Four spring contacts pass 24 V signals, 1 A each, from a robot to its tool. This part holds them and insulates them from the aluminium housing.

Origin: the changer's axis at the housing's face. The part sits in a pocket 4 deep, bounded by x = −13.6, y = 0.1, y = −14.7 and a radius of 22, with 1.3 mm corners. It must stay below the face.

Contacts stand at (−15.8, −1.7), (−17.3, −4.3), (−15.8, −6.9) and (−17.3, −9.5). Each has a 2.02 barrel with a 2.09 barb, and a 2.3 flange on top. A spring pushes back with 0.7 N. Wires are soldered to their lower ends, close under the part. These ends and the wires pass through a slot in the pocket's floor, which keeps a radius of 1.7 clear round each contact's axis.

The pocket's floor has M1.6 threads at (−20, −1.7) and (−15.4, −12.8), for cap screws with heads 3 across and 1.6 high. We build 500 changers a year.

Soldering close to the part rules out plastics that soften easily. Phenolic laminate stands the heat, insulates and mills cleanly. At 500 a year a mould isn't worth its price.

The block follows the pocket with 0.1 mm of play all round. It is 3.8 thick, so its top lies 0.2 below the face. The contact holes are 2.0. The tool presses each contact down with 0.7 N, which its flange takes on the block's top; the barbs bite by 0.09 mm and keep the contact from coming out upward.

Neighbouring contacts are √(1.5² + 2.6²) = 3.0 mm apart. That leaves 1 mm of laminate between holes and 0.7 mm between flanges.

Two corners are sunk to 2.2 below the face for the screw heads, whose tops then lie at 0.6. Under each head 1.8 mm of laminate remains, with a 1.8 mm clearance hole.

CAD program (CadQuery, mm):

```python
"""Contact block."""

import cadquery as cq

BODY_D = 50
BODY_R = BODY_D / 2
M16_CLEAR = 1.8
POCKET_X, POCKET_Y, POCKET_R, POCKET_CORNER = -13.6, (0.1, -14.7), 22, 1.3
BLOCK_TOP, BLOCK_PLAY = -0.2, 0.1
POCKET_DEEP = 4
CONTACT_X, CONTACT_Y, CONTACT_STAGGER, CONTACT_STEP = -15.8, -1.7, 1.5, 2.6
CONTACTS = [(CONTACT_X - CONTACT_STAGGER * (k % 2), CONTACT_Y - CONTACT_STEP * k) for k in range(4)]
CONTACT_HOLE = 2
BLOCK_SCREWS, BLOCK_SCREW_SEAT = [(-20, -1.7), (-15.4, -12.8)], -2.2
BLOCK_STEPS, BLOCK_STEP_D = [(-20.6, -1), (-15.2, -13.6)], 5.2  # sunk corners for the screw heads


def level(z):
    return cq.Workplane("XY", origin=(0, 0, z))


def pocket_body(z, height, play=0):
    top, bottom = POCKET_Y[0] - play, POCKET_Y[1] + play
    bounds = (
        level(z)
        .box(BODY_R, top - bottom, height, centered=False)
        .translate((POCKET_X - play - BODY_R, bottom, 0))
    )
    return (
        level(z)
        .circle(POCKET_R - play)
        .extrude(height)
        .intersect(bounds)
        .edges("|Z")
        .fillet(POCKET_CORNER - play)
    )


steps = level(BLOCK_SCREW_SEAT).pushPoints(BLOCK_STEPS).circle(BLOCK_STEP_D / 2).extrude(POCKET_DEEP)

block = (
    pocket_body(-POCKET_DEEP, POCKET_DEEP + BLOCK_TOP, BLOCK_PLAY)
    .faces(">Z")
    .workplane(origin=(0, 0, 0))
    .pushPoints(CONTACTS)
    .hole(CONTACT_HOLE)
    .cut(steps)
    .faces(">Z")
    .workplane(origin=(0, 0, 0))
    .pushPoints(BLOCK_SCREWS)
    .hole(M16_CLEAR)
)

result = block
```
